Each 400 V bushing has a porcelain half above the transformer's steel cover and another below it, drawn together by the stem through both. This part lies between the cover's underside and the lower porcelain, and keeps the steel from cracking it.

Everything is centred on the stem:

- Stem: 12 mm in diameter.
- Cover: 6 mm steel with a laser-cut hole of 28 mm.
- Lower porcelain: 50 mm outside, 14 mm bore, with a top that is flat out to 46 mm.

The stem's nuts tighten the stack until the rubber gasket on top of the cover goes from 5 to 4 mm. During assembly the part is slipped up from below, and it should find its own centre.

It lives in the dry air over hot mineral oil, and is wetted by the oil at times. It must survive drying and vacuum filling. Make 1,600 a year.

Only the band between the 28 mm hole and the porcelain's flat top, 46 mm across, is really squeezed. That band is 9 mm wide, and the hole's laser-cut edge would bear hard on the glaze without something softer between.

A flat pressboard washer, 1.5 mm thick, fills this place. Pressboard is at home in transformer oil and in the drying oven, and it evens out small errors in the fired face.

The band alone would allow a bore of up to 28 mm, but such a ring could slip sideways before the nuts are tight. I make the bore 12.5 mm instead, so the stem itself holds the washer central within 0.25 mm. The outside is 50 mm, the same as the porcelain, so it covers the whole seat and nothing sticks out.

It is punched from sheet with a steel-rule die. For 1,600 plain rings a year nothing dearer is worthwhile.

CAD program (CadQuery, mm):

```python
"""Cover cushion."""

import cadquery as cq

CUSHION_T = 1.5
STEM_D = 12
STEM_HOLE = STEM_D + 0.5
LV_INNER_D = 50


result = (
    cq.Workplane("XY")
    .circle(LV_INNER_D / 2)
    .circle(STEM_HOLE / 2)
    .extrude(CUSHION_T)
)
```
